- Hides and shields a depth camera on each rear shoulder of a floor robot. One shape should serve left and right.
- Datum: centre of the camera's window, with depth measured from the visible front toward the body. The body's flat seat lies at 18 mm depth.
- The camera's base plate, 116.5 × 40.5 mm with 5.5 mm corners, lies at 16 to 18 mm depth. Its case, 90 × 32 mm, starts at 2.5 mm.
- The lens window is a slot shape, 77.4 × 16.4 mm, standing forward to 1 mm depth. It must stay uncovered.
- A 3 mm lead leaves at 13 mm depth in the middle of one long side, toward the body.
- It must come off for service without visible screws.
- Wiped with detergent; light knocks.
- 3,000 a year.

One shape for both sides means a shell that is symmetrical but for the lead's exit; turned by 180 degrees, it fits the other shoulder. At 3,000 a year an injection mould in ABS pays, and the cover needs no paint.

The front is 120 × 44 mm with a 2.5 mm wall, and the case begins right behind it. The sides open by 4 degrees toward the body, so the shell leaves the mould easily. At the rim they clear the base plate by about 0.4 mm, which centres the cover.

The rim ends at 17.5 mm, half a millimetre short of the body's seat, so the cover rests on the camera and not on the moulded body. Foam tape 0.5 mm thick between front and case holds it and lets it peel off. A plain front would touch the case at 2.5 mm depth and leave the tape no room: it would push the cover forward by its own thickness. So the front has a recess inside, 92 × 34 mm and 0.5 mm deep, which clears the case by 1 mm all round; 2 mm of wall remain there.

The slot is 78.6 × 17.6 mm, 0.6 mm clear of the lens window all round. That is more than the rim's 0.4 mm, so in a knock the rim meets the base plate before the slot's edge can reach the window; with only 0.3 mm round the window, the slot's edge would strike it first. A 6 mm notch, open at the rim, lets the cover go on over a lead that is already plugged in.

The model, in CadQuery:

```python
"""Pod cover."""

import math
import cadquery as cq

POD_FACE, POD_DEPTH = (120, 44), 18


def cup(size, depth, draft, corner, root, grow=0):
    """A drafted, rounded prism on a rectangle, opening along +Z. grow moves floor and sides outward."""
    slope = math.radians(draft)

    def profile(width):
        low, high = [width / 2 + grow / math.cos(slope) + z * math.tan(slope) for z in (-grow, depth)]
        return [(-low, -grow), (low, -grow), (high, depth), (-high, depth)]

    length = 2 * max(size)
    across = cq.Workplane("YZ").polyline(profile(size[1])).close().extrude(length, both=True)
    solid = (
        cq.Workplane("XZ")
        .polyline(profile(size[0]))
        .close()
        .extrude(length, both=True)
        .intersect(across)
        .edges("not #Z")
        .fillet(corner + grow)
    )
    if root:
        solid = solid.faces("<Z").edges().fillet(root + grow)
    return solid


def pod_shape(inset=0, depth=POD_DEPTH):
    return cup(POD_FACE, depth, 4, 7, 4, -inset)


def window(size, corner, depth, draft=1):
    """An opening that widens upward from the XY plane."""
    return cup(size, depth, draft, corner, 0)


POD_SLOT, POD_LEAD = (78.6, 17.6), 12  # the slot clears the lens window by more than the rim clears the base plate
TAPE_ROOM, TAPE_T = (92, 34), 0.5  # recess inside the front for the foam tape


def make_pod_cover():
    pod = pod_shape(0, POD_DEPTH - 0.5)
    pod = pod.cut(pod_shape(2.5, POD_DEPTH + 2))
    pod = pod.cut(window(TAPE_ROOM, 5, 2).translate((0, 0, 2.5 - TAPE_T)))  # for the tape
    pod = pod.cut(cq.Workplane("XY").slot2D(*POD_SLOT).extrude(3))
    lead = window((6, 12), 1, POD_DEPTH, 2).translate((0, POD_FACE[1] / 2, POD_LEAD - 3))
    return pod.cut(lead)  # for the lead, on the side toward the body


result = make_pod_cover()
```
